Current from a coin cell's minus cap reaches a gauge's circuit board through this part, which also lifts the cell for removal once the lid is off. Taking the start of its solder pad and the board's top as datums, an insulating floor 2.1 mm up begins 3.3 mm along; the cap, 10 mm in diameter and facing down, is 3.9 mm up and centred 13.5 mm along, 3 mm to one side of this part's line. The cap should feel about 1 N, and contact must survive cells a few tenths of a millimetre undersize; another contact's centre line is 3 mm away, the current is below 1 mA, the air is dry, and 4,000 are needed a year.

This is a soft spring with a solder foot, so it is cut by laser from 0.3 mm phosphor bronze, 2 mm wide, then bent and nickel plated. The width leaves 1 mm to a neighbour equally wide.

A 1.8 mm foot lies on the board. Two right-angle bends lift the strip by 2.1 mm onto the floor, where a 3.2 mm flat supports it. Inside radii are 0.6 mm, twice the thickness, to avoid cracking.

From there a 9 mm leaf climbs at 9.6° and rises 1.5 mm, so its tip meets the cap about 15.5 mm along, inside the cap's edge. That is its shape under the cell. It is bent further at first, to about 14°, and the cell presses it down by about 0.7 mm. The leaf then bends over the end of its flat, 9 mm from the tip, and the flat bows slightly, held down only by the upright 4 mm behind. With E = 110 GPa and I = 2 × 0.3³ / 12 = 0.0045 mm⁴, the stiffness is 3EI / (9² × (9 + 4)) = 1.4 N per mm. That makes about 1 N at 0.7 mm, and still 0.6 N on a cell 0.3 mm undersize. A travel of 1.2 mm would give 1.7 N, too much for the cap. The force is an estimate, to be tested.

The model, in CadQuery:

```python
"""Minus contact. The cell's cap bends it down by 0.7, with about 1 N, so that it lifts the cell when the lid is off."""

import math

import cadquery as cq

CONTACT_W = 2
SOLDER_L = 1.8
MINUS_T, MINUS_RUNS, MINUS_BENDS = 0.3, (SOLDER_L, 0.6, 3.2, 9), (90, -90, 9.6)
runs = MINUS_RUNS
bends = MINUS_BENDS
thickness = MINUS_T
width = CONTACT_W

path = cq.Workplane("XZ").moveTo(0, thickness / 2).hLine(runs[0])
heading = 0
for length, angle in zip(runs[1:], bends):
    chord = 2 * 2.5 * thickness * math.sin(math.radians(abs(angle) / 2))
    direction = math.radians(heading + angle / 2)
    heading += angle
    path = path.tangentArcPoint(
        (chord * math.cos(direction), chord * math.sin(direction))
    ).polarLine(length, heading)

strip = (
    cq.Workplane("YZ")
    .center(0, thickness / 2)
    .rect(width, thickness)
    .sweep(path.wire())
)

result = strip
```
